- Turns a rubber track round at the end away from its sprocket.
- Datum: the idler's axis and the belt's middle plane.
- Belt: runs on a smooth band between two lug rows. The channel is 29.7 mm wide at the band and 34 mm at the lug tips, which stand 18 mm above the band.
- Next wheel: 110 mm across, rolling on the same lower run. Its axis is 20.3 mm lower and, with the belt slack, 129.5 mm away.
- Bearings: two 6004 (20 x 42 x 12 mm), outer faces 54 mm apart, inner rings clamped on a steel sleeve 26 mm across between them.
- Load: 1,300 N radially, at up to 165 rpm.
- Mud, water, grit; lugs rub its sides.
- 600 a year.

Level with the next wheel's underside, and clear of that wheel when the belt is slack, the idler comes out at 150 mm across. It then misses its neighbour by 1 mm.

I turn it from acetal bar. Acetal does not rust, slides easily against the lugs and weighs far less than steel, and 600 a year does not repay a mould.

The disc is 24 mm wide with 3 mm edge radii, which leaves about 3 mm to the lugs on each side. A drum 80 mm across and 54 mm long holds the bearings. It stays 17 mm below the lug tips and keeps 19 mm of wall round each seat.

The seats are 41.9 mm, a 0.1 mm press fit, since plastic gives. A 38 mm bore between them leaves a shoulder for each outer ring and clears the sleeve. Each seat carries 650 N on 42 x 12 mm, or 1.3 MPa.

The model, in CadQuery:

```python
"""Idler."""

import cadquery as cq

LEAD_IN = 0.5
IDLER_D, IDLER_W, IDLER_DRUM_D, IDLER_DRUM_W, IDLER_EDGE = 150, 24, 80, 54, 3
IDLER_BEARING, IDLER_BORE = (20, 42, 12), 38  # 6004
SEAT_TIGHT = 0.1  # bearings in plastic; a shoulder between them and the clamped inner rings keep them in
IDLER_SPACER_L = IDLER_DRUM_W - 2 * IDLER_BEARING[2]

seat, floor, face = (IDLER_BEARING[1] - SEAT_TIGHT) / 2, IDLER_SPACER_L / 2, IDLER_DRUM_W / 2
upper = [(IDLER_D / 2, IDLER_W / 2), (IDLER_DRUM_D / 2, IDLER_W / 2), (IDLER_DRUM_D / 2, face), (seat + LEAD_IN, face), (seat, face - LEAD_IN), (seat, floor), (IDLER_BORE / 2, floor)]
idler = (
    cq.Workplane("XZ")
    .polyline(upper + [(r, -z) for r, z in reversed(upper)])
    .close()
    .revolve(360, (0, 0), (0, 1))
    .edges("%CIRCLE")
    .filter(lambda e: e.radius() > IDLER_DRUM_D / 2 - 1)
    .fillet(IDLER_EDGE)
)

result = idler
```
